We need the frame for the first filter of a pool cleaner. Water rises through it and dirt stays below. Datum: centre axis, pool floor z = 0; sizes in mm.

1. It carries a limp polyester mesh, 0.3 thick.
2. The tray's seat is at z 51, 2.2 to 2.7 wide, inside a wall of radius 153. It also follows wheel hoods (|y| over 118.4, |x| under 48.6) and four clip steps at 45° (beyond radius 145, 34 wide), and runs on the rims of rounded guards that start at x ±91.5, 54 to 69 wide.
3. A central tube, radius 50.2, has four ribs with tops at z 51, out to radius 56.
4. A second filter lies on it at z 67. That one is held down at its rim and at radius 76 on the x and y axes, and a foam ring presses on its hub and shuts the gap to the tube.
5. Two litres of dirt must fit between the tray's floor, z 13.5, and the mesh.
6. The owner rinses it by hand. 40,000 a year.

Two needs pull apart here: the frame must seal at z 51, yet the dirt needs more height. So a flange lies on the seat, and a wall 2.4 mm thick lifts the mesh plate 13 mm above it, with its underside at z 64.

The flange follows the seat round every housing and keeps 0.6 mm of play to the tray's wall, so it drops in by hand and still laps the seat. The wall continues 5 mm below the flange as a rib, which stiffens the long thin outline.

At the centre, a collar stands on the tube's ribs and carries the hub. Four spokes, 8 mm wide, run along the x and y axes, directly under the places where the upper filter is held down, so suction can hardly bow the frame.

The frame is ABS, injection moulded round the mesh. The cloth lies in the middle of the 3 mm plate and is gripped over 6 mm at its edges.

The model, in CadQuery:

```python
"""Standard filter. z = 0 is the underside of its mesh plate, 64 above the pool floor."""

from math import atan2, cos, hypot, radians, tan
import cadquery as cq

THIN_WALL = 2.4
DRAFT = 0.6
CORNER_R, ROOT_R = 1.1, 0.6  # in the corners between walls, and at the roots of ribs
SEAT_R = 153
SEAT_Z = 51
TUBE_Z = 70
HOOD_R = 48.6
HOOD_Y = 118.4
STEP_X = 145
STEP_W = 17
GUARD_X, GUARD_W, GUARD_FLARE, GUARD_T = 91.5, 27, 34.5, 2.6
FILTER_T, FRAME_W, SPOKE_W, MESH_T, MESH_INSET = 3, 12, 8, 0.3, 6
FINE_Z = TUBE_Z - FILTER_T
FILTER_RIB = 5
STANDARD_Z, STANDARD_INSET, FILTER_WALL_INSET = FINE_Z - FILTER_T, 1.5, 5
FILTER_PLAY, FILTER_BORE_R, FILTER_COLLAR_T = 0.6, 50.6, 1.7


def lean(height):
    """How far a drafted wall of that height leans in."""
    return abs(height) * tan(radians(DRAFT))


def around(count, start=0, r=0):
    """Places spread evenly about the upright axis, each with its x pointing outward."""
    return [
        cq.Location((0, 0, 0), (0, 0, 1), start + 360 * k / count) * cq.Location((r, 0, 0))
        for k in range(count)
    ]


def wedge(a, b, root, tip):
    """The section of a rib from a to b at its root, which narrows by the draft toward its tip."""
    return [(a, root), (b, root), (b - lean(tip - root), tip), (a + lean(tip - root), tip)]


def guard_plan(grow=0, shift=0):
    """The wall round a guide wheel's pivot, on which the filter lies, with its sides moved out by shift."""
    x, y, end = GUARD_X - grow, GUARD_W + 0.9 * grow, GUARD_FLARE + grow
    slope = atan2(end - y, 160 - x)
    x, y = x - shift, y + shift / cos(slope) - shift * tan(slope)
    end += shift / cos(slope)
    points = [(x, -y), (160, -end), (160, end), (x, y)]
    wire = cq.Wire.makePolygon([cq.Vector(*p) for p in points], close=True)
    return wire.fillet2D(GUARD_W - 1 + grow + shift, [v for v in wire.Vertices() if v.X < 150])


def filter_plan(inset, corner=0, shift=0):
    """The filters' outline, notched for the tray's housings, so far inside the standard filter's edge, which laps the seat by 1.4 or more.

    A drafted wall has its sides moved in by shift at its tip."""
    gap = FILTER_PLAY + inset + shift
    hood, step = HOOD_Y - gap, STEP_X - gap
    plan = (
        cq.Sketch()
        .circle(SEAT_R - gap)
        .push(around(2, 90, (hood + 170) / 2))
        .rect(170 - hood, 2 * (HOOD_R - 0.6 + gap), mode="s")
        .push(around(4, 45, (step + 170) / 2))
        .rect(170 - step, 2 * (STEP_W + 0.4 + gap), mode="s")
        .push(around(2))
        .face(guard_plan(inset - GUARD_T, shift), mode="s")
        .reset()
    )
    if corner:
        plan = (
            plan.vertices()
            .filter(lambda v: hypot(v.X, v.Y) > SEAT_R - gap - 0.01)
            .fillet(corner - shift)
            .reset()
        )
    return plan


def plate(inset, z0, z1):
    """The filters' outline as an upright prism."""
    return cq.Workplane("XY", origin=(0, 0, z0)).placeSketch(filter_plan(inset)).extrude(z1 - z0)


def raised(inset, root, tip):
    """The filters' outline with rounded corners, raised from its root to its tip, narrowing by the draft."""
    top = filter_plan(inset, CORNER_R, lean(tip - root)).moved(cq.Location((0, 0, tip - root)))
    return (
        cq.Workplane("XY", origin=(0, 0, root))
        .placeSketch(filter_plan(inset, CORNER_R), top)
        .loft(ruled=True)
    )


def rod(r, z0, z1):
    return cq.Workplane("XY", origin=(0, 0, z0)).circle(r).extrude(z1 - z0)


def mesh(inset):
    cloth = plate(inset + MESH_INSET, (FILTER_T - MESH_T) / 2, (FILTER_T + MESH_T) / 2)
    return cloth.cut(rod(FILTER_BORE_R + MESH_INSET, 0, FILTER_T))


def filter_windows(frame, inset):
    """Opens a filter's plate into rim, hub ring and four spokes, which are moulded round its mesh."""
    end = GUARD_X + GUARD_T - inset - FRAME_W + 1
    side = HOOD_Y - inset - FRAME_W + 1
    upright = (True, True, False)
    return (
        frame.cut(plate(inset + FRAME_W, 0, FILTER_T))
        .union(rod(FILTER_BORE_R + FRAME_W, 0, FILTER_T))
        .union(cq.Workplane("XY").box(2 * end, SPOKE_W, FILTER_T, centered=upright))
        .union(cq.Workplane("XY").box(SPOKE_W, 2 * side, FILTER_T, centered=upright))
        .cut(rod(FILTER_BORE_R, 0, FILTER_T))
        .cut(mesh(inset))
    )


def make_standard_filter():
    """Its mesh stands on a wall above the flange that lies on the tray's seat, so that over two litres of dirt have room under it."""
    seat, wall = SEAT_Z - STANDARD_Z, FILTER_WALL_INSET

    # Flange and plate, and the wall between them, which goes on below the flange as a rib
    frame = (
        plate(0, seat, seat + FILTER_T)
        .union(raised(wall, seat, seat - FILTER_RIB))
        .union(raised(wall, seat + FILTER_T, FILTER_T))
        .cut(raised(wall + THIN_WALL, seat - FILTER_RIB, 0))
    )

    # Roots of the wall and the rib on the flange, and of the wall under the plate
    roots = []
    for face in frame.faces("|Z").vals():
        z = face.Center().z
        if min(abs(z - seat), abs(z - seat - FILTER_T)) < 0.01:
            roots += [edge for wire in face.innerWires() for edge in wire.Edges()]
        elif abs(z) < 0.01:
            roots += face.outerWire().Edges()
    frame = frame.newObject(roots).fillet(ROOT_R)

    frame = filter_windows(frame, STANDARD_INSET)

    # Collar that stands on the ribs of the tray's tube
    collar_r = FILTER_BORE_R + FILTER_COLLAR_T + 2 * lean(seat)
    collar = (
        cq.Workplane("XZ")
        .polyline(wedge(FILTER_BORE_R, collar_r, 0, seat))
        .close()
        .revolve(360, (0, 0, 0), (0, 1, 0))
    )
    return (
        frame.union(collar)
        .edges("%CIRCLE")
        .filter(lambda e: abs(e.Center().z) < 0.01 and abs(e.radius() - collar_r) < 0.01)
        .fillet(ROOT_R)
    )


result = make_standard_filter()
```
